A short vertical crankshaft needs its upper bearing held above a gear. Sixty sets are built a year.

Datum: the gearbox floor, and the shaft's axis as origin.
1. Bearing: a drawn needle cup, 16 mm outside and 10 mm long, with its lower end at 6.25 mm. It needs a press seat.
2. Gear below it: 38 mm across the teeth, top at 6 mm, standing in a floor pocket of 41 mm.
3. Crank above it: underside at 16.5 mm, sweeping a radius of 21.5 mm. Over everything turns a wheel, at 24 mm.
4. Fixing points in the floor, on the Y axis: two 4 mm dowels at ±25 mm, 8 mm proud, and M5 threads at ±33 mm.
5. Walls: 20.5 mm from the axis toward +X, but only 8 mm at the M5 threads, and 17 mm toward -X. Beside the fixing points at +Y, a switch carrier 22.5 mm high comes within 7 mm of the Y axis on the -X side.
6. Load: 3.6 kN on the bearing in a jam, mainly along Y, both ways. Grease all round.

The part spans the gear along Y, the direction of the load, with a leg on each side. The legs start 21 mm from the axis, which clears the gear by 2 mm and stands outside the 41 mm pocket. The underside between them is 6.25 mm up, and the top at 16.25 mm leaves 0.25 mm under the crank.

Round the bearing a boss of 26 mm gives a 5 mm wall and still clears the nearer wall by 4 mm. The arms are 11 mm wide, which leaves 1.5 mm to the switch carrier.

In a jam the seat sees 3,600/(16 x 10) = 23 MPa, so aluminium 6061 is enough, and it mills quickly at 60 a year. Its seat is 15.975 mm, for a firm press. Each dowel takes 1.8 kN, or 143 MPa in shear, with no help counted from the screws. The screw heads stand above the top but outside the crank's sweep.

The model, in CadQuery:

```python
"""Bridge. Stands on the gearbox floor, with its origin on the crankshaft's axis; its needle cup is pressed in flush."""

import cadquery as cq

lead_in = 0.5
clearance_hole = {2: 2.2, 4: 4.5, 5: 5.5, 6: 6.6, 8: 9, 10: 10.5}
upper_bearing = (12, 16, 10)  # needle cup HK1210
thrust_washer = (8.1, 21, 1)  # AS0821
dowel_4 = (4, 16)
base_z = 2
floor_t = 9
floor_z = base_z + floor_t
post_recess = 2
post_z = floor_z - post_recess
gear_w = 7
gear_z = post_z + thrust_washer[2]
end_play = 0.25
bridge_z = gear_z + gear_w + end_play
bridge_nose_r, bridge_w, bridge_span, bridge_blend = 13, 11, 42, 6.5
bridge_dowel_y, bridge_screw_y = 25, 33
bridge_seat_d = upper_bearing[1] - 0.025  # R6, the seat of a needle cup in aluminium
bridge_h = bridge_z + upper_bearing[2] - floor_z
ON_FLOOR = (True, True, False)


def facing_down(z):
    return cq.Workplane("back", origin=(0, 0, z))


def both_sides(x, y):
    return [(x, y), (x, -y)]


deck = bridge_z - floor_z
bridge = (
    cq.Workplane("XY")
    .circle(bridge_nose_r)
    .extrude(bridge_h)
    .union(cq.Workplane("XY").slot2D(2 * bridge_screw_y + bridge_w, bridge_w, 90).extrude(bridge_h))
    .edges("|Z")
    .edges(
        cq.selectors.BoxSelector(
            (-bridge_w / 2 - 0.01, -bridge_nose_r, 0),
            (bridge_w / 2 + 0.01, bridge_nose_r, bridge_h),
        )
    )
    .fillet(bridge_blend)
    # room for the gear between the legs
    .cut(cq.Workplane("XY").box(bridge_span, bridge_span, deck, centered=ON_FLOOR))
    .copyWorkplane(facing_down(deck))
    .pushPoints([(0, 0)])
    .cskHole(bridge_seat_d, upper_bearing[1] + 2 * lead_in, 90)
    .copyWorkplane(facing_down(0))
    .pushPoints(both_sides(0, bridge_screw_y))
    .hole(clearance_hole[5])
    .copyWorkplane(facing_down(0))
    .pushPoints(both_sides(0, bridge_dowel_y))
    .cskHole(dowel_4[0], dowel_4[0] + 2 * lead_in, 90)
)

result = bridge
```
